Job: the inner half of a telescoping half shaft on a small robot with sprung wheels. Two a year, one to a side.

Datum is the centre of the inner universal joint, with the shaft running outward. An 8 mm cube of brass sits at the centre, with a 2 mm pin, 14 mm long, across it; your part hangs on the ends of that pin. The mating yoke is 15 mm in diameter and its ears reach 4 mm past the centre toward you. The joint bends about 20 degrees each way.

The other half of the shaft is a printed bar, 7 mm square. Its tip reaches 28 mm back from the outer joint and its own fork, 15 mm across, 9.5 mm back; the joints are 39.5 to 40 mm apart over the wheel's travel. It must slide freely.

Torque is 0.9 N m either way. A damper passes close by, so stay within 8.5 mm of the axis.

A fork at one end and a square socket at the other make one printed PA12 piece, and at two a year no tool pays.

The fork is 15 mm across with an 8.5 mm slot for the brass block. The slot is 11 mm deep from the ears' tips; its floor lies 7 mm from the joint's centre, which leaves room for the other yoke's ears as the joint bends. The ears are reamed in line to 2.1 mm. Each takes about 81 N from the pin, or 15 MPa on the nylon. A small taper at the slot's mouth leads the block in.

The socket is 7.5 mm square: printed faces need the 0.5 mm to slide. It runs from 9 to 28 mm from the joint. The bar's tip comes to 11.5 mm at the nearest, so it never bottoms, and at least 15 mm stay engaged. The barrel's mouth stays 2 mm clear of the bar's fork. Outside, the 14 mm barrel leaves 1.7 mm at the square's corners.

A 4 mm hole joins the socket to the fork's slot, to let out powder, and air when the shaft moves.

CAD program (FreeCAD, mm):

```python
"""Shaft sleeve."""

import FreeCAD as App
import Part
from FreeCAD import Vector

LEFT, RIGHT = -1, 1
SIDES = (LEFT, RIGHT)
DOWEL_D = 2  # the joint's pin, an ISO 2338 dowel
RUN = 0.1  # play of a pin in a reamed eye
SINTERED_PLAY = 0.5  # across a sintered socket
YOKE_D = 15
YOKE_SLOT = 8.5
YOKE_DEPTH = 7
BLOCK = 8
SLIDER_SQUARE = 7
SLEEVE_D = 14
SLEEVE_L = 28


def both_sides(half):
    """An outline that is symmetric about x = 0, from its right half."""
    return [*half, *[(-x, y) for x, y in reversed(half) if x]]


def cut_fork(body, pin_d):
    """One half of a universal joint: the origin is the joint's centre, the pin lies along x, the body at -z."""
    # the slot, flared at the top: leads the block in between the ears
    flare = 0.6 * (BLOCK / 2 + 1)
    outline = both_sides([
        (YOKE_SLOT / 2, -YOKE_DEPTH),
        (YOKE_SLOT / 2, BLOCK / 2 - 1),
        (YOKE_SLOT / 2 + flare, BLOCK),
    ])
    points = [Vector(x, -YOKE_D, z) for x, z in outline]
    slot = Part.Face(Part.makePolygon(points + points[:1]))
    body = body.cut(slot.extrude(Vector(0, 2 * YOKE_D, 0)))

    # the waste around the round-topped ears
    outline = both_sides([
        (BLOCK / 2, 0),
        (BLOCK / 2, -YOKE_DEPTH + 1),
        (YOKE_D / 2, -YOKE_DEPTH),
        (YOKE_D / 2, BLOCK),
    ])
    for s in SIDES:
        x = s * BLOCK / 2  # starts within the slot
        points = [Vector(x, y, z) for y, z in outline]
        crown = Part.Arc(points[-1], Vector(x, 0, BLOCK / 2), points[0])
        edges = Part.makePolygon(points).Edges + [crown.toShape()]
        waste = Part.Face(Part.Wire(edges))
        body = body.cut(waste.extrude(Vector(s * YOKE_D, 0, 0)))

    # pin bore, countersunk at both mouths
    r = (pin_d + RUN) / 2
    body = body.cut(Part.makeCylinder(r, 2 * YOKE_D, Vector(-YOKE_D, 0, 0), Vector(1, 0, 0)))
    depth = 0.6 + 1  # starts 1 mm outside the yoke
    for s in SIDES:
        mouth = Vector(s * (YOKE_D / 2 + 1), 0, 0)
        body = body.cut(Part.makeCone(r + depth, r, depth, mouth, Vector(-s, 0, 0)))
    return body


profile = Part.makePolygon([
    Vector(0, 0, -SLEEVE_L),
    Vector(0, 0, BLOCK / 2 + 1),
    Vector(0, YOKE_D / 2, BLOCK / 2 + 1),
    Vector(0, YOKE_D / 2, -YOKE_DEPTH - 3),
    Vector(0, SLEEVE_D / 2, -YOKE_DEPTH - 6),
    Vector(0, SLEEVE_D / 2, -SLEEVE_L),
    Vector(0, 0, -SLEEVE_L),
])
sleeve = Part.Face(profile).revolve(Vector(0, 0, 0), Vector(0, 0, 1), 360)
sleeve = cut_fork(sleeve, DOWEL_D)

half = (SLIDER_SQUARE + SINTERED_PLAY) / 2
socket = Part.makeBox(2 * half, 2 * half, SLEEVE_L - YOKE_DEPTH - 2, Vector(-half, -half, -SLEEVE_L))
sleeve = sleeve.cut(socket)
vent = Part.makeCylinder(4 / 2, SLEEVE_L - YOKE_DEPTH, Vector(0, 0, -SLEEVE_L))
sleeve = sleeve.cut(vent)  # lets air and powder out

result = sleeve
Part.show(result)
```
